- **Job:** right side of the frame inside a small boat's paddle track. It holds one drive shaft bearing and comes off for access to the chain.
- **Datum:** drive shaft axis; y forward, z up, x to the right from the chain's middle.
- **Bearing:** 16 mm outside, 5 wide, with its 18 mm flange on the outer face, x 13.
- **Rear axle:** 8 mm, at y −177.8; it moves 6 aft and 1 forward to tension the chain.
- **Opposite side of the frame:** M4 screws at (−125.8, −18) and (−52.8, 0); 4 mm dowels 10 above each; an M4 through-bolt at (−106.8, 17.9), where a bar bears on x 13.
- **Slide rail:** 2 mm thick in the middle plane, to be clamped at those points.
- **Room:** paddle shoes run out to x 8; their skids pass 39 mm from the axes and from the line between them. Sprocket teeth reach a 44 mm radius.
- **Load:** about 60 N on the bearing in a jam, from the chain and from a gear on the shaft's far end.
- Water, mud and grit; 10 a year.

This side needs a true bearing seat and three posts reaching in to the rail. Printed in nylon powder, plate and posts are one tough piece that cannot rust. The seat (15.96 mm, a press fit) and the 4.02 mm dowel holes are then reamed in one jig, so the shaft lines up again after each removal. The model gives the finished sizes: print these three holes 0.4 mm smaller, to leave the reamer something to cut.

The plate fills x 9 to 13, which leaves 1 mm to the shoes. Its outline is an oval of 38 mm radius, just inside the skids, so a paddle tipped by a stone lands on its edge.

Between a 7 mm rim and a 24 mm spine through both axles, the inner face is pocketed to a 2.2 mm web. Four windows pierce the plate. The one at y −75 cuts right through the spine, and there the rim and the web above the window carry the load. The posts are 11 mm wide and end at x 1, on the rail. The rear axle's slot is 8.2 wide with 7 mm of travel, and a 7 mm hole above it lets a hose wash the idler's teeth.

The model, in build123d:

```python
"""Frame plate. Comes off to the right for the chain and the sprockets, with the gear case left shut."""

from math import atan2, degrees, dist, pi, sin
from build123d import *

ADD = Mode.ADD
CUT = Mode.SUBTRACT
X = Vector(1, 0, 0)
M4_CLEAR = 4.5
PIN_PLAY = 0.02
CHAIN_PITCH = 12.7
CHAIN_LINKS = 48
SPROCKET_TEETH = 20
PITCH_R = CHAIN_PITCH / (2 * sin(pi / SPROCKET_TEETH))
TRACK_SPAN = (CHAIN_LINKS - SPROCKET_TEETH) / 2 * CHAIN_PITCH
PADDLE_TIP = 32.5
TRACK_Z, IDLER_Y = PITCH_R + PADDLE_TIP, 124
DRIVE_Y = IDLER_Y + TRACK_SPAN
FRAME_IN, FRAME_T, FRAME_R = 9, 4, 38
FRAME_OUT = FRAME_IN + FRAME_T
BAR_Y = 195
BAR_BOLT_Z = 91
FRAME_SCREWS = [(176, TRACK_Z - 18), (249, TRACK_Z)]  # from the right, into blind inserts
FRAME_DOWELS, FRAME_DOWEL = [(y, z + 10) for y, z in FRAME_SCREWS], (4, 16)
SPACER_D, RAIL_T = 11, 2
FRAME_WEB, FRAME_RIM, FRAME_SPINE = 2.2, 7, 24  # each side is pocketed from within, between a rim and a spine through both axles
RINSE_D, RINSE_AT = 7, (-13, 28)  # from the rear axle; a hose washes the idler's teeth through it
AXLE_D = 8
TAKE_UP = (-6, 1)  # travel of the rear axle: 2% of wear in the chain
MAIN_SEAT_D = 15.96
SIDE_VIEW = Plane.YZ


def raise_sketch(sketch, plane, start, end, mode=ADD):
    """Extrudes a sketch between two heights above a plane."""
    extrude(plane.offset(start) * sketch, end - start, dir=plane.z_dir, mode=mode)


def rounds(places, way, d, length, mode=ADD):
    """Bosses or holes that start at the places and run along way."""
    with Locations(*(Plane(p, z_dir=way) for p in places)):
        Cylinder(d / 2, length, align=(Align.CENTER, Align.CENTER, Align.MIN), mode=mode)


def lever(a, b, width, plane, start, end, mode=ADD):
    """A bar with round ends from a to b."""
    with BuildSketch() as sketch:
        with Locations(((a[0] + b[0]) / 2, (a[1] + b[1]) / 2)):
            SlotCenterToCenter(dist(a, b), width, rotation=degrees(atan2(b[1] - a[1], b[0] - a[0])))
    raise_sketch(sketch.sketch, plane, start, end, mode)


def span(half, middle=0):
    return middle - half, middle + half


def frame_bolts():
    """The two screws and the bolt across the frame, from the drive shaft."""
    return [(y - DRIVE_Y, z - TRACK_Z) for y, z in (*FRAME_SCREWS, (BAR_Y, BAR_BOLT_Z))]


def frame_dowels():
    return [(y - DRIVE_Y, z - TRACK_Z) for y, z in FRAME_DOWELS]


def frame_oval(radius):
    """Round the drive shaft, and round the rear axle in its foremost place."""
    length = TRACK_SPAN - TAKE_UP[1]
    with BuildSketch() as sketch:
        with Locations((-length / 2, 0)):
            SlotCenterToCenter(length, 2 * radius)
    return sketch.sketch


def frame_outline(front_windows):
    """A side of the track frame: F688 seat at the origin, tensioning slot for the rear axle."""
    with BuildSketch() as sketch:
        add(frame_oval(FRAME_R))
        Circle(MAIN_SEAT_D / 2, mode=CUT)
        with Locations((sum(TAKE_UP) / 2 - TRACK_SPAN, 0)):
            SlotCenterToCenter(TAKE_UP[1] - TAKE_UP[0], AXLE_D + 0.2, mode=CUT)
        with Locations((RINSE_AT[0] - TRACK_SPAN, RINSE_AT[1])):
            Circle(RINSE_D / 2, mode=CUT)
        with Locations((-104, -14)):
            RectangleRounded(28, 30, 6, mode=CUT)
        with Locations((-150, -12)):
            RectangleRounded(24, 34, 6, mode=CUT)
        if front_windows:
            with Locations((-75, -7)):
                RectangleRounded(20, 44, 6, mode=CUT)
            with Locations((-35, -18)):
                RectangleRounded(48, 22, 6, mode=CUT)
    return sketch.sketch


def frame_side(front_windows):
    """With three posts that clamp the slide rail."""
    with BuildSketch() as pockets:
        add(frame_oval(FRAME_R - FRAME_RIM))
        Rectangle(3 * TRACK_SPAN, FRAME_SPINE, mode=CUT)
        fillet(pockets.vertices().filter_by_position(Axis.Y, *span(FRAME_SPINE / 2 + 1)), 3)
    with BuildPart() as part:
        raise_sketch(frame_outline(front_windows), SIDE_VIEW, FRAME_IN, FRAME_OUT)
        raise_sketch(pockets.sketch, SIDE_VIEW, FRAME_IN, FRAME_OUT - FRAME_WEB, CUT)
        for bolt, dowel in zip(frame_bolts(), frame_dowels()):
            lever(bolt, dowel, SPACER_D, SIDE_VIEW, RAIL_T / 2, FRAME_OUT)
        rounds([(RAIL_T / 2, *frame_bolts()[-1])], X, SPACER_D, FRAME_OUT - RAIL_T / 2)
        rounds([(0, *frame_bolts()[-1])], X, M4_CLEAR, FRAME_OUT, CUT)
    return part.part


with BuildPart() as part:
    add(frame_side(True))
    rounds([(0, y, z) for y, z in frame_bolts()[:-1]], X, M4_CLEAR, FRAME_OUT, CUT)
    rounds([(0, y, z) for y, z in frame_dowels()], X, FRAME_DOWEL[0] + PIN_PLAY, FRAME_OUT, CUT)

result = part.part
```
